- One layer of the inner stator of a servo motor: twelve teeth that carry flux from an eight-pole magnet rotor into an outer yoke. The layers make a 60 mm stack.
- Rotor: 94 mm across, on the same axis; about 1 mm of air gap.
- Yoke: twelve slots, one every 30°, 14.04 mm wide, with floors 139.97 mm apart across the centre. It is fitted warm and must grip the teeth.
- Wound bobbins slide onto the teeth from outside. Each has a tunnel 14.3 mm wide and sits between R51 and R67.75.
- Field in the gap: up to 0.9 T, at up to 200 Hz.
- The bore must stay closed between the teeth.
- 1.2 million a year.

At 200 Hz the iron must be thin, and at 1.2 million a year it must fall from a press complete. Sheet of 0.5 mm M400-50A, coated with bonding varnish, is blanked and pierced in one stroke of a compound die. Bore and outline are therefore always true to each other.

Each tooth collects the flux of 25 mm of bore. At a width of 14 mm it carries 0.9 x 25 / 14 = 1.6 T, near the steel's useful limit. The sides are parallel so a bobbin can slide on, and small shoulders at R51 stop it.

The tips reach 140 mm across, 0.03 mm more than the yoke's slots, so the warm yoke shrinks onto them.

Bridges about 1.2 mm thick join the teeth round the 96 mm bore. They leak flux, but they saturate: at 2 T each passes only about a tenth of a tooth's share. Thicker bridges would leak more.

The model, in FreeCAD:

```python
"""Star lamination."""

import math
import FreeCAD as App
import Part
from FreeCAD import Vector

SHEET = 0.5
TEETH, BORE_D, BRIDGE, TOOTH_W = 12, 96, 1.2, 14
SHOE_R = 51
TOOTH_END_R = 70
BRIDGE_ANGLE = 13


def polar(r, angle):
    return (r * math.cos(math.radians(angle)), r * math.sin(math.radians(angle)))


TOOTH_ANGLES = [360 / TEETH * k for k in range(TEETH)]


def outline(points, z=0):
    """A polygon of (x, y) or (x, y, corner radius) points at height z."""
    places = [Vector(p[0], p[1], z) for p in points]
    count = len(points)
    starts, ends, arcs = [], [], []
    for i, p in enumerate(points):
        corner = places[i]
        if len(p) == 2:
            starts.append(corner)
            ends.append(corner)
            arcs.append(None)
            continue
        radius = p[2]
        before = (places[i - 1] - corner).normalize()
        after = (places[(i + 1) % count] - corner).normalize()
        half = before.getAngle(after) / 2
        inward = (before + after).normalize()
        start = corner + before * (radius / math.tan(half))
        middle = corner + inward * (radius / math.sin(half) - radius)
        end = corner + after * (radius / math.tan(half))
        starts.append(start)
        ends.append(end)
        arcs.append(Part.Arc(start, middle, end).toShape())

    edges = []
    for i in range(count):
        if arcs[i] is not None:
            edges.append(arcs[i])
        edges.append(Part.LineSegment(ends[i], starts[(i + 1) % count]).toShape())
    return Part.Face(Part.Wire(edges))


def turned(points, angle):
    c, s = polar(1, angle)
    return [(p[0] * c - p[1] * s, p[0] * s + p[1] * c, *p[2:]) for p in points]


def star_outline():
    """Twelve teeth on a thin ring; the bridges between them saturate."""
    w, right = TOOTH_W / 2, polar(BORE_D / 2 + BRIDGE, BRIDGE_ANGLE)
    tooth = [(right[0], -right[1]), (SHOE_R, -w - 1.5), (SHOE_R, -w), (TOOTH_END_R, -w, 0.5), (TOOTH_END_R, w, 0.5), (SHOE_R, w), (SHOE_R, w + 1.5), right]
    return [p for a in TOOTH_ANGLES for p in turned(tooth, a)]


star = outline(star_outline()).extrude(Vector(0, 0, SHEET))
star = star.cut(Part.makeCylinder(BORE_D / 2, SHEET + 2, Vector(0, 0, -1)))

result = star
Part.show(result)
```
